- Name plate on the nose of a garden machine. It also hides two screws that hold the trim under it.
- The trim is ASA, 2.4 mm thick. Its top falls forward at about 17° and is crowned across with a radius of about 300 mm.
- Datum: the middle between the two screw holes, which lie 24 mm to each side and open to about 7 mm at the surface.
- Free field on the trim, seen from above: 45 mm to each side, 17 mm to the rear, 20 mm to the front.
- The trim can be recessed for it, but should keep at least 1.5 mm of wall.
- It is fixed once, after the screws, and must not catch on cloths or twigs.
- Sun, rain and garden cleaners. Needed: 20,000 a year.

Two 7 mm holes set 48 mm apart decide the width: the plate has to run well past both to find glue. It is 80 mm wide at the rear and 82 mm at the front, and 25 mm long seen from above, from 12 mm behind the screws to 13 mm ahead of them. That leaves some 13 mm of glued face outside each hole.

Both faces follow the trim's crown and slope, so the glue film stays even. The plate is 1 mm thick, measured vertically. Sunk 0.8 mm into the trim it leaves 1.6 mm of wall there and stands 0.2 mm proud, too little to catch. The corners have a 2 mm radius.

Gloss ASA keeps its colour in the sun and matches the trim's expansion, so heat doesn't shear the glue. It is injection-moulded with the gate at one end, where the recess can leave room for the stump. It leaves the mould blank, which is no name plate yet, so the name is pad-printed on its top face before it is glued. The soft pad follows the crown, which falls about 3 mm from the middle to each end. The ink is a two-component one for outdoor use, chosen to stand sun and garden cleaners.

The part in CadQuery (millimetres):

```python
"""Badge. x forward, y left, z up; origin on the ground under the machine's rear axle. The middle between the screw holes is at x = 347, y = 0."""

import math
import cadquery as cq

CONSOLE = [(-118, 83, 243, 68, 255, 2), (-75, 94, 248, 73, 263, 3), (-20, 102, 252, 73, 268, 5), (35, 106, 254, 73, 270, 6), (95, 107, 254, 71, 268, 7), (155, 106, 251, 67, 262, 7),
           (215, 103, 244, 62, 255, 6), (273, 96, 230, 61, 242, 5), (325, 87, 213, 58, 229, 5), (370, 73, 199, 48, 216, 4), (415, 49, 186, 37, 201, 3)]
BADGE, BADGE_R, BADGE_T = [(335, 40), (360, 41)], 2, 1


def lean(degrees):
    return math.tan(math.radians(degrees))


def whole(half):
    """A closed outline from its left half."""
    return [*half, *((p[0], -p[1], *p[2:]) for p in reversed(half) if p[1])]


def section(x, corners, grow=0):
    """The wire across the machine at x through clockwise corners (z, y, radius), grown outward by grow."""
    points = [cq.Vector(c[0], c[1], 0) for c in corners]
    wire = cq.Workplane("ZY", origin=(x, 0, 0))
    for k, (_, _, radius) in enumerate(corners):
        u = (points[k] - points[k - 1]).normalized()
        v = (points[(k + 1) % len(points)] - points[k]).normalized()
        tip = points[k] + cq.Vector(-u.y - v.y, u.x + v.x, 0) * (grow / (1 + u.dot(v)))
        if not radius:
            wire = wire.lineTo(tip.x, tip.y) if k else wire.moveTo(tip.x, tip.y)
            continue
        r = radius + grow
        turn = u.getAngle(v)
        run = r * math.tan(turn / 2)
        start, end = tip - u * run, tip + v * run
        middle = tip + (v - u).normalized() * (r / math.cos(turn / 2) - r)
        wire = wire.lineTo(start.x, start.y).threePointArc((middle.x, middle.y), (end.x, end.y))
    return wire.close().val()


def console(wall=0, draft=2):
    """The machine's top skin, of which the trim is a part, as one solid, sunk by wall, and run on downward."""
    sections = []
    for x, lip_y, lip_z, crease_y, crease_z, crown in CONSOLE:
        half = [(150, lip_y + (lip_z - 150) * lean(draft), 0), (lip_z, lip_y, 3), (crease_z, crease_y, 5), (crease_z + 1.6 * crown, 0, 0.47 * crease_y ** 2 / crown)]
        sections.append(section(x, whole(half), -wall))
    return cq.Workplane(obj=cq.Solid.makeLoft(sections))


# the name is pad-printed on its top face
badge = (
    cq.Workplane("XY", origin=(0, 0, 200))
    .polyline(whole(BADGE))
    .close()
    .extrude(60)
    .edges("|Z")
    .fillet(BADGE_R)
    .intersect(console(-0.2))
    .cut(console(BADGE_T - 0.2))
)

result = badge
```
